A motor turns a ring of magnets under the closed floor of a vacuum bowl, and they drag a second ring above it. Design the carrier for the lower ring; we build 2,000 a year.

Datum: the floor's underside on the motor's axis, z = 0, down negative, mm. The upper ring has six magnets of alternating poles on a radius of 28, and is lifted off by hand for cleaning. Yours are six discs of 15 × 5, as near the floor as a running gap of 2 mm allows. A screw head, 10 across, hangs from the floor on the axis down to z = −6. The motor's shaft is 5.98 across and ends at z = −10, with a flat 0.5 deep along its top 11.5 mm. The motor's face is at z = −23.5.

Speed is 1,400 rpm. Estimates: slip at 0.5 N m, attraction 33 N. Room air, dry.

The carrier must hold six magnets close to the floor without shielding them, so it is aluminium 6061. It is turned, 76 mm across and 8 mm thick, with a hub 20 mm across below.

The pockets are milled from below and stop 1 mm short of the top face. The upper ring then pulls the magnets against that skin; in pockets open above, only glue would hold them. They are glued here too: with the upper ring lifted off nothing pulls them up, and when the rings slip, like poles push them down. The pockets are 15.1 mm wide and leave 2.45 mm of rim. That is ample: a 6.6 g magnet at 1,400 rpm pushes outward with 0.0066 × 146.6² × 0.028 = 4 N.

The floor's screw head reaches 4 mm below the disc's top, so a recess 16 mm wide and 7 mm deep clears it by 3 mm all round and below.

The 6 mm bore is reamed and holds 11 mm of shaft. An M4 set screw in the hub bears on the flat.

The part in OpenSCAD (millimetres):

```openscad
// Drive disc. z = 0 is its top face, 2 mm below the floor's underside (the brief's datum).

$fn = 96;

disc_r = 38;
disc_t = 8;
magnet_r = 28;
magnet_skin = 1;
poles = 6;
set_screw_z = -14;
drive_disc_shape = [[disc_r, 0], [disc_r, -disc_t], [10, -disc_t], [10, -19]];
eps = 0.01;

// A solid of revolution about z through the [radius, z] points.
module turned(shape) {
    rotate_extrude()
        polygon(concat(
            [[0, shape[0][1]]],
            shape,
            [[0, shape[len(shape) - 1][1]]]
        ));
}

difference() {
    turned(drive_disc_shape);

    translate([0, 0, -7])
        cylinder(d = 16, h = 7 + eps);
    translate([0, 0, -19 - eps])
        cylinder(d = 6, h = 19 + 2 * eps);
    translate([0, 0, set_screw_z])
        rotate([0, 90, 0])
            cylinder(d = 4, h = 10 + eps);

    // magnets
    for (k = [0 : poles - 1])
        rotate([0, 0, 360 * k / poles])
            translate([magnet_r, 0, -magnet_skin - disc_t])
                cylinder(d = 15.1, h = disc_t);
}
```
